Water that runs in round a push button must not reach the circuit board below it. The part that stops it also keeps the button's cap from falling out while the top of the appliance is handled in assembly. Heights are from the underside of the top panel. A collar with round ends, 41.7 by 21.7 mm outside, stands down 3.6 mm from the panel. In its middle the cap's stem, 4 mm across, reaches down 6 mm to a switch and moves 0.3 mm at a press of 1.6 N, which the part must hardly stiffen. A status lamp on the board shines up through it to a 2 mm light pipe, 4.1 mm from the stem's axis, which ends at 2.9 mm. The switch's body begins 9.5 mm down. We need 200,000 a year.

Sealing, gripping and yielding by 0.3 mm all call for rubber, and the lamp calls for a translucent one. I choose silicone, compression moulded.

The boot is a shallow tray, 40.4 by 20.4 mm inside. Stretched over the collar, it grows by about 4% and holds itself, with walls 1.6 mm thick. No clamp or glue is needed.

The floor is 1 mm thick and lies against the collar's end. It is wide enough round the stem to give way by 0.3 mm. The light pipe ends 0.7 mm above it, so the lamp's light has just this thin floor to cross.

The stem goes through a 3.7 mm hole, 0.15 mm tight a side. A boss of 6.4 mm thickens the floor there to 1.6 mm, which gives the hole more length to grip and seal. That grip holds the cap up. The hole has lead-ins, so the stem's chamfered tip finds its way.

The model, in CadQuery:

```python
"""Button boot. Translucent, stretched over the top panel's collar and the cap's stem: it keeps the cap in and drips off the board.
Z is the stem's axis and points up from the floor under the appliance; the panel's underside is at LEDGE_Z, 56 mm."""

import math
import cadquery as cq

WALL = 2
RIB = 1.2
DRAFT = 1
LEAD = 0.3  # lead-in of bores and spigots
PLAY = 0.15  # a side, between mouldings
TOP_Z = 58
LEDGE_Z = TOP_Z - WALL
SURROUND_L = 36
SURROUND_W = 16
SURROUND_FLANGE, STEM_D, BOOT_Z, BOOT_T, BOOT_WALL = 1.5, 4, 52.4, 1, 1.6
COLLAR_GRIP, STEM_GRIP = 0.65, 0.15  # a side: the boot is stretched by 4% and more


def lean(height, draft=DRAFT):
    return abs(height) * math.tan(math.radians(draft))


def turned(*corners):
    """A body of revolution about Z, from the corners (r, z) of its section."""
    return cq.Workplane("XZ").polyline(corners).close().revolve(360, (0, 0, 0), (0, 1, 0))


def post(d, root, tip, draft=DRAFT):
    """A round post, d across at its chamfered tip."""
    back = math.copysign(LEAD, root - tip)
    return turned((0, root), (d / 2 + lean(tip - root, draft), root), (d / 2, tip + back), (d / 2 - LEAD, tip), (0, tip))


def through(d, low, high):
    """A hole with a lead-in at each end."""
    return turned((0, low), (d / 2 + LEAD, low), (d / 2, low + LEAD), (d / 2, high - LEAD), (d / 2 + LEAD, high), (0, high))


def boot_seat(inset, z):
    grow = SURROUND_FLANGE + PLAY + RIB - inset
    return cq.Workplane("XY", origin=(0, 0, z)).slot2D(SURROUND_L + 2 * grow, SURROUND_W + 2 * grow)


under = BOOT_Z - BOOT_T
boot = (
    boot_seat(COLLAR_GRIP - BOOT_WALL, under)
    .extrude(LEDGE_Z - under)
    .faces("<Z")
    .edges()
    .fillet(0.8)
    .cut(boot_seat(COLLAR_GRIP, BOOT_Z).extrude(LEDGE_Z - BOOT_Z))
    .union(post(STEM_D + 2 * RIB, under, under - 0.6))
    .cut(through(STEM_D - 2 * STEM_GRIP, under - 0.6, BOOT_Z))
)

result = boot
```
